A small pinion sits on a keyed 19 mm motor shaft and has to be clamped endwise against the shaft's collar. Design the washer for its free end.

The pinion stands 0.5 mm past the shaft's end, so the washer touches only the pinion. Its bore is 19 mm, its keyway reaches 12.3 mm from the axis, and its teeth have a root diameter of 35. One M6 screw of class 12.9 goes into the shaft and is tightened to 15 N m. From the pinion's end face to the casting beyond it there are only 11.5 mm, for washer and screw head together.

It runs in grease at up to 5,000 rpm and reverses all day. Annual need is 120.

At 15 N m the screw pulls with about 15 / (0.2 x 0.006) = 12.5 kN. The washer bridges the hollow over the shaft's end with all of that, so it wants thickness. But a washer 8 thick with a 6 mm head on top would be 14 high, and there is room for 11.5.

So the head is sunk. The washer is 8 thick at its rim, with an 11 mm counterbore that leaves 3 under the head. The stack is then 9 high and clears the casting by 2.5. The head's load shears the 3 mm floor at 12,500 / (π x 10 x 3) = 133 MPa. Mild steel would be marginal once bending is added, so it is turned from tempered 42CrMo4 bar.

The outside is 28: past the keyway, so that the key cannot creep out, and well inside the teeth. The hole is 6.6.

The part in build123d (millimetres):

```python
"""Wrist washer."""

import math
from build123d import *

def polar(r, angle, centre=(0, 0)):
    return (centre[0] + r * math.cos(math.radians(angle)), centre[1] + r * math.sin(math.radians(angle)))


def ring(circle, count, first=0, centre=(0, 0)):
    return [polar(circle / 2, first + 360 * k / count, centre) for k in range(count)]


CLEAR = {3: 3.4, 4: 4.5, 5: 5.5, 6: 6.6, 8: 9, 10: 11, 12: 13.5, 16: 17.5, 20: 22}
SINK = {5: 10, 6: 11, 8: 15, 10: 18, 12: 20, 16: 26, 20: 33}  # counterbores


class Sizes:
    """A named group of sizes."""

    def __init__(self, **sizes):
        self.__dict__.update(sizes)


BIG_MOTOR = Sizes(square=180, flange=18, length=300, spigot=114.3, spigot_t=5, circle=200, screw=12, shaft=35, shaft_l=65, collar=9, key=(10, 8, 40), key_top=20.5, encoder=(96, 40), socket=(68, 28), end_screw=8, o_ring=124, ring_z=-1)
SMALL_MOTOR = Sizes(square=100, flange=10, length=140, spigot=95, spigot_t=3, circle=115, screw=8, shaft=19, shaft_l=55, collar=5, key=(6, 6, 36), key_top=12, encoder=(52, 22), socket=(38, 17), end_screw=6, o_ring=90, ring_z=4)
WAIST_RV = Sizes(flange=440, t=30, pilot=376, pilot_l=20, case=72, carrier=330, out=90, back=26, hollow=90, circle=412, screw=12, count=24, out_screw=16, ratio=35.6)
SHOULDER_RV = Sizes(flange=325, t=25, pilot=284, pilot_l=20, case=70, carrier=250, out=86, back=34, hollow=40, circle=304, screw=12, count=24, out_screw=16, ratio=156, planet=108)
ELBOW_RV = Sizes(flange=295, t=25, pilot=255, pilot_l=20, case=70, carrier=226, out=86, back=34, hollow=40, circle=276, screw=10, count=24, out_screw=16, ratio=156, planet=94)
WRIST_RV = Sizes(flange=160, t=20, pilot=130, pilot_l=15, case=45, carrier=104, out=54, back=40, hollow=36, circle=146, screw=6, count=12, out_screw=8, ratio=30)
CARRIER_ANGLES = [group + step for group in (-25, 95, 215) for step in (-27, -9, 9, 27)]
WAIST_RV.holes, WRIST_RV.holes = ring(280, 12, 15), ring(84, 12, 15)
SHOULDER_RV.holes, ELBOW_RV.holes = [polar(100, a) for a in CARRIER_ANGLES], [polar(95, a) for a in CARRIER_ANGLES]
WAIST_RV.first, SHOULDER_RV.first, ELBOW_RV.first, WRIST_RV.first = 7.5, 0, 0, 0
WAIST_GEARS = Sizes(module=3, pinion=22, wheel=88, face=26, high=33, sleeve=90, sleeve_bore=83, circle=130, screw=8, sink=12, hub=56, washer=(44, 4, 11), motor=BIG_MOTOR)
WRIST_GEARS = Sizes(module=2, pinion=20, wheel=50, face=17, high=21, sleeve=40, sleeve_bore=32, circle=62, screw=5, sink=6, hub=32, washer=(28, 3, 8), motor=SMALL_MOTOR)
for gears in (WAIST_GEARS, WRIST_GEARS):
    gears.centres = gears.module * (gears.pinion + gears.wheel) / 2
    gears.pinion_l = gears.motor.shaft_l - gears.motor.collar + 0.5
BASE_DECK = 140
TURRET_SEAT = BASE_DECK + WAIST_RV.out
WAIST_WHEEL_Z = 272
WAIST_BEARING = (90, 115, 13)
WRIST_SEAT = -150
WRIST_WHEEL_Y = -42
WRIST_BEARING = (40, 52, 7)


def broken(profile):
    """A turned profile whose corners (r, z, chamfer) are broken."""
    out = []
    for before, (r, z, *c), after in zip(profile[-1:] + profile, profile, profile[1:] + profile[:1]):
        out += [(r + (p[0] - r) * c[0] / math.dist(p[:2], (r, z)), z + (p[1] - z) * c[0] / math.dist(p[:2], (r, z))) for p in (before, after)] if c else [(r, z)]
    return out


def lathe(profile):
    """Sketches the half section and revolves it."""
    with BuildSketch(Plane.XZ) as section:
        Polygon(*broken(profile), align=None)
    revolve(section.sketch, Axis.Z)


def end_plate_profile(plate, screw):
    """Tempered; it bears on the pinion with its rim, and carries the screw's whole preload over the gap to the shaft's end."""
    across, seat, thick = plate
    return [(CLEAR[screw] / 2, 0), (across / 2, 0, 0.3), (across / 2, thick, 1), (SINK[screw] / 2, thick), (SINK[screw] / 2, seat), (CLEAR[screw] / 2, seat)]


WAIST_GEARS.bearing, WRIST_GEARS.bearing = WAIST_BEARING, WRIST_BEARING
WAIST_GEARS.seat, WRIST_GEARS.seat = WAIST_WHEEL_Z - TURRET_SEAT, WRIST_WHEEL_Y - WRIST_SEAT
profile = end_plate_profile(WRIST_GEARS.washer, SMALL_MOTOR.end_screw)

with BuildPart() as piece:
    lathe(profile)

result = piece.part
```
